When a bench punch rises, clinging paper must be held back and pushed off its 5.55 mm punch with about 60 N; this part does that. With the die's top face on the punch axis as datum, the raised punch's tip stands 8.75 mm up and must be out of the work's way, at least 7.5 mm must stay free so that the die can be lifted out, and the head above begins at 19.5 mm. The part mounts on a vertical face 17 mm to one side of the axis, 21 to 35.5 mm up, between lips 17.2 mm apart, with a tapped M5 hole at 30 mm; a 9.5 mm access hole centred at 43 mm must stay usable. It has to come off with a screwdriver, and 1,000 a year are made without press tools.

A bent strip reaches from the side face to the punch with one screw. It is 2.66 mm mild steel, laser cut and bent on a brake, then tumbled and blackened, so no press tool is needed.

The underside sits 8 mm above the die. The die can lift out, and the raised tip is hidden by 0.75 mm.

The strip is 17 mm wide, to fit between the lips. At 60 N the bend sees 60 × 18.3 / 20 = 55 MPa, and it would yield near 250 N. The inside radius is 10 mm, so the bend ends just below the mounting face and the leg lies flat.

The punch's hole is 6.8 mm, about 0.6 mm clear all round, and starts 3.6 mm from the bend. Both holes are drilled in one jig after bending, so the bend's error doesn't shift them. The clipped top stops at 39 mm and covers only the lowest edge of the access hole.

The part in CadQuery (millimetres):

```python
"""Stripper; its origin is on the punch's axis at the strip's underside, 8 mm above the die's top face, with Z up.

TABLE_TOP, STRIP_Z, STRIP_SCREW_Z and STRIP_TOP are heights above the frame's underside, 31.5 mm below the die's top face.
"""

import cadquery as cq

TABLE_TOP = 31.5
STRIP_T, STRIP_W, STRIP_BEND, STRIP_CORNER, STRIP_TOP, CLIP_W, CLIP_H = 2.66, 17, 10, 7, 70.5, 5.5, 3.5  # 12 gauge
STRIP_GAP = 8
STRIP_NOSE, STRIP_HOLE, STRIP_SCREW_HOLE = 8, 6.8, 5.2
STRIP_Z = TABLE_TOP + STRIP_GAP
PAD_Y = 17
STRIP_SCREW_Z = 61.5

top, back = STRIP_TOP - STRIP_Z, -PAD_Y - STRIP_T
stripper = (
    cq.Workplane("YZ")
    .polyline([(back, 0), (STRIP_NOSE, 0), (STRIP_NOSE, STRIP_T),
               (-PAD_Y, STRIP_T), (-PAD_Y, top), (back, top)])
    .close()
    .extrude(STRIP_W / 2, both=True)
    .edges(cq.selectors.NearestToPointSelector((0, -PAD_Y, STRIP_T))).fillet(STRIP_BEND)
    .edges("|X and <Y and <Z").fillet(STRIP_BEND + STRIP_T)
    .edges("|Z and >Y").fillet(STRIP_CORNER)
)

clip = (
    cq.Workplane("XZ")
    .polyline([(STRIP_W / 2 - CLIP_W, top), (STRIP_W / 2, top), (STRIP_W / 2, top - CLIP_H)])
    .close()
    .extrude(-back)
)
hole = cq.Workplane("XY").circle(STRIP_HOLE / 2).extrude(STRIP_T)
screw_hole = (
    cq.Workplane("XZ")
    .center(0, STRIP_SCREW_Z - STRIP_Z)
    .circle(STRIP_SCREW_HOLE / 2)
    .extrude(-back)
)

result = stripper.cut(clip).cut(clip.mirror("YZ")).cut(hole).cut(screw_hole)
```
